Bars up to 28 mm thick lie lengthwise in the six troughs of a rack on a moving vehicle, and must not slide out at the ends. The piece that stops them is screwed to the ends of six rails, 30 mm square, each with an M6 thread in its middle. The lowest thread is 1,080 mm above the floor, and the others follow at 150 mm. Measured from each thread, the trough's lowest point is 87 mm forward and 29 mm down, and its front edge is 125 mm forward and 10 mm up. A sheet wall stands 15 to 16.5 mm behind the threads. Between the troughs the rack should stay open to view. A bar can push with 100 N when the vehicle stops. There is one piece at each end, so 100 a year, in a workshop with people passing.

One flat plate per end, with a tooth for each trough, stops the bars and leaves 90 mm open between the teeth.

Each tooth is 60 mm high, 30 mm above and below its rail's axis, which covers the trough from its point to its front edge. It reaches 131 mm forward, 6 mm past that edge. A spine 31 mm wide joins the teeth and covers the rails' ends and the wall's edge.

With 100 N at the bar, 73 mm from the spine, the tooth is bent by 7.3 N m. At 60 x 4.76 mm that gives 32 MPa, which is low for aluminium 5052-H32.

The plate is laser cut in one piece, 810 mm high, with six 6.6 mm holes, one for each rail's screw. A seventh at 1,117 mm, 37 mm above the lowest thread, would meet no rail. A screw and nut in it would hold nothing but the plate itself, so the spine has no hole there, and that screw and nut come off the rack's parts list. Outer corners are rounded to 4 mm and the roots of the teeth to 8 mm; edges are broken before powder coating, because people brush past.

CAD program (build123d, mm):

```python
"""Comb."""

from functools import cache
from build123d import *

PLATE_5 = 4.76
CLEAR = {3: 3.4, 4: 4.5, 5: 5.5, 6: 6.6, 8: 9, 10: 10.5}
HERE = (Location(),)
RACK_FRONT = 142
RACK_BACK = 290
RACK_FOOT = 1050
TIERS = 6
TIER = 150
TOOTH = 60
PROFILE = 30
RACK_TOP = RACK_FOOT + (TIERS - 1) * TIER + TOOTH
RAIL_X = RACK_BACK - 2 - PROFILE / 2


def outline(points, plane=Plane.XY):
    """A sketch through corners (u, v); a third number chamfers that corner or, if negative, rounds it."""
    with BuildSketch(plane) as sketch:
        with BuildLine():
            Polyline(*[p[:2] for p in points], close=True)
        make_face()
        for u, v, size in (p for p in points if len(p) == 3):
            corner = sketch.vertices().sort_by_distance((u, v, 0))[0]
            chamfer(corner, size) if size > 0 else fillet(corner, -size)
    return sketch.sketch


def prism(points, plane, start, end, mode=Mode.ADD):
    """Extrudes corners from start to end along the plane's normal."""
    extrude(outline(points, plane.offset(start)), end - start, dir=plane.z_dir, mode=mode)


def rod(d, z0, z1, at=HERE, mode=Mode.ADD):
    with Locations(*[place * Pos(0, 0, (z0 + z1) / 2) for place in at]):
        Cylinder(d / 2, abs(z1 - z0), mode=mode)


def bore(d, z0, z1, at=HERE):
    rod(d, z0, z1, at, Mode.SUBTRACT)


def grid(xs, ys, z=0.0):
    return [Pos(x, y, z) for x in xs for y in ys]


TIER_HEIGHTS = [RACK_FOOT + TOOTH / 2 + k * TIER for k in range(TIERS)]


@cache
def make_comb():
    """Closes the ends of the troughs. The rails' threads lie at x = 273, forward is -x, and y is the height above the floor."""
    spine = RACK_BACK - PROFILE - 1
    teeth = [(x, z + up * TOOTH / 2, -8 if x == spine else -4) for z in TIER_HEIGHTS for x, up in ((spine, -1), (RACK_FRONT, -1), (RACK_FRONT, 1), (spine, 1))]
    with BuildPart() as comb:
        prism([(RACK_BACK, RACK_FOOT, -4), *teeth[1:-1], (RACK_BACK, RACK_TOP, -4)], Plane.XY, 0, PLATE_5)
        bore(CLEAR[6], 0, PLATE_5, grid([RAIL_X], TIER_HEIGHTS))
    return comb.part


result = make_comb()
```
